Safety scanners hang upside down in both rear corners of a mobile robot, each under a frame rail. This part joins scanner to rail.

Datum: the scanner's vertical axis, x pointing outward from the robot, heights from the floor.
- Rail: 30 mm wide, running fore and aft, centred at x = −30, underside at height 315, with an 8 mm slot.
- Scanner: 60 × 60 mm, 0.25 kg, M3 threads 8 mm deep on 40 × 40 mm. Its scan plane lies 64 mm from its foot and must be 243 to 247 mm high.
- It looks outward, turned 22.5° toward the rear. On the other side of the robot that turn is mirrored.
- A cover's inner face lies at x = 49.
- Occasional knocks of 50 N.
- 40 a year; one part for both sides is preferred.

The heights leave 315 − 64 − 245 = 6 mm for the part, so it is a flat plate. I take 6.35 mm 6061, laser cut, which puts the scan plane at 244.7 mm.

For both sides to share it, the scanner must fit at +22.5° and at −22.5°. The two positions of its four screws are 45° apart, and together they make eight even holes on a 56.6 mm circle. Each side uses every second one.

Some of those screws lie under the rail, so all eight holes are countersunk on the upper face; a raised head would hold the plate off the rail. M3 × 12 screws then reach 5.6 mm into the scanner.

Two 5.5 mm holes at x = −30, 54 mm apart, take M5 screws into the rail's slot. The plate is 76 mm across, with its two outer corners cut off and a 38 mm hole in the middle, and stays 11 mm inside the cover.

The model, in FreeCAD:

```python
"""Scanner hanger. Screwed under a rear tie rail, with x outward; z = 0 is its underside, 308.65 above the floor. A scanner hangs from every second hole of the ring, so it serves both sides."""

import math
import FreeCAD as App
import Part
from FreeCAD import Vector

THICK = 6.35
CLEAR = {3: 3.4, 4: 4.5, 5: 5.5, 6: 6.6, 8: 9, 10: 11}
SINK = 2.24  # ISO 10642 head over thread diameter
FRAME_X = 150
SCANNER_FEET = (40, 40)
TAIL_SCANNER_AT, TAIL_SCANNER_TURN, HANGER_SCREWS, HANGER_EDGE = (180, -245), 22.5, 54, 38


def polar(radius, bearing):
    return radius * math.sin(math.radians(bearing)), -radius * math.cos(math.radians(bearing))


def around(radius, count, first=0):
    return [polar(radius, first + 360 * k / count) for k in range(count)]


HANGER_HOLES = [(FRAME_X - TAIL_SCANNER_AT[0], a * HANGER_SCREWS / 2) for a in (1, -1)]
HANGER_FEET = around(math.hypot(*SCANNER_FEET) / 2, 8, TAIL_SCANNER_TURN)


def drill(part, points, d):
    """A pattern of plain holes, through the plate."""
    for x, y in points:
        part = part.cut(Part.makeCylinder(d / 2, THICK + 2, Vector(x, y, -1)))
    return part


def countersink(part, points, size, top):
    part = drill(part, points, CLEAR[size])
    sink = SINK * size / 2
    for x, y in points:
        part = part.cut(Part.makeCone(sink, 0, sink, Vector(x, y, top), Vector(0, 0, -1)))
    return part


edge, corner = HANGER_EDGE, HANGER_EDGE / 2
outline = [(-edge, -edge), (corner, -edge), (edge, -corner), (edge, corner), (corner, edge), (-edge, edge)]
profile = Part.makePolygon([Vector(x, y, 0) for x, y in outline + outline[:1]])
hanger = Part.Face(profile).extrude(Vector(0, 0, THICK))
upright = [e for e in hanger.Edges if abs(e.CenterOfMass.z - THICK / 2) < 0.001]
hanger = hanger.makeFillet(4, upright)
hanger = drill(hanger, [(0, 0)], 2 * corner)
hanger = drill(hanger, HANGER_HOLES, CLEAR[5])
hanger = countersink(hanger, HANGER_FEET, 3, THICK)

result = hanger
Part.show(result)
```
